Two 6001 ball bearings share one housing, and a 12 mm spindle is pushed through them last, from above, without sight of what lies between. This part keeps their inner rings apart.

- Distance between the rings: 12 mm, equal to the outer spacer that surrounds the part.
- The inner rings are 17.1 mm across outside. The part may touch nothing else of the bearings.
- The outer spacer has a 24 mm bore and stands still while this part turns with the spindle.
- The spindle's end has a 0.5 mm chamfer and must find its way through without tools.
- Eight a year.

A plain sleeve would keep the distance, but it could slide sideways in the 24 mm space and block the spindle. This one has a belly of 23.4 mm diameter, which keeps it within 0.3 mm of the outer spacer's centre. The 12.2 mm bore has 0.5 mm chamfers that, with the spindle's own, guide the end through.

Once the spindle is in, the spacer is centred by it, and the belly turns free of the outer spacer. The belly is 8 mm long and stops 2 mm short of each end, clear of seals and outer rings. The ends are 16 mm across, so they bear only on the 17.1 mm inner rings.

It is turned from free-cutting steel in one clamping with the bore, and blackened, which hardly changes its 12 mm length.

The model, in build123d:

```python
"""Inner spacer."""

from build123d import *

ON = (Align.CENTER, Align.CENTER, Align.MIN)
LEAD_IN = 0.5
BLOCK_H = 32
BLOCK_LIP = 4
BLOCK_WAY_D = 24
BEARING_BORE = 12
BEARING_W = 8
SPACER_BORE = BEARING_BORE + 0.2
SPACER_L = BLOCK_H - BLOCK_LIP - 2 * BEARING_W
BELLY_D, BELLY_L = BLOCK_WAY_D - 0.6, SPACER_L - 4  # centres the inner spacer in the outer one until the spindle comes
SHOULDER_D = 16
SPACER_EDGE = 0.3


def rims(part, d, *heights):
    return [e for e in part.edges().filter_by(GeomType.CIRCLE)
            if abs(e.radius - d / 2) < 1e-4 and any(abs(e.arc_center.Z - z) < 1e-4 for z in heights)]


with BuildPart() as spacer:
    Cylinder(SHOULDER_D / 2, SPACER_L, align=ON)
    with Locations((0, 0, SPACER_L / 2)):
        Cylinder(BELLY_D / 2, BELLY_L)
    Hole(SPACER_BORE / 2)
    chamfer(rims(spacer, SHOULDER_D, 0, SPACER_L), SPACER_EDGE)
    chamfer(rims(spacer, SPACER_BORE, 0, SPACER_L) + rims(spacer, BELLY_D, (SPACER_L - BELLY_L) / 2, (SPACER_L + BELLY_L) / 2), LEAD_IN)

result = spacer.part
```
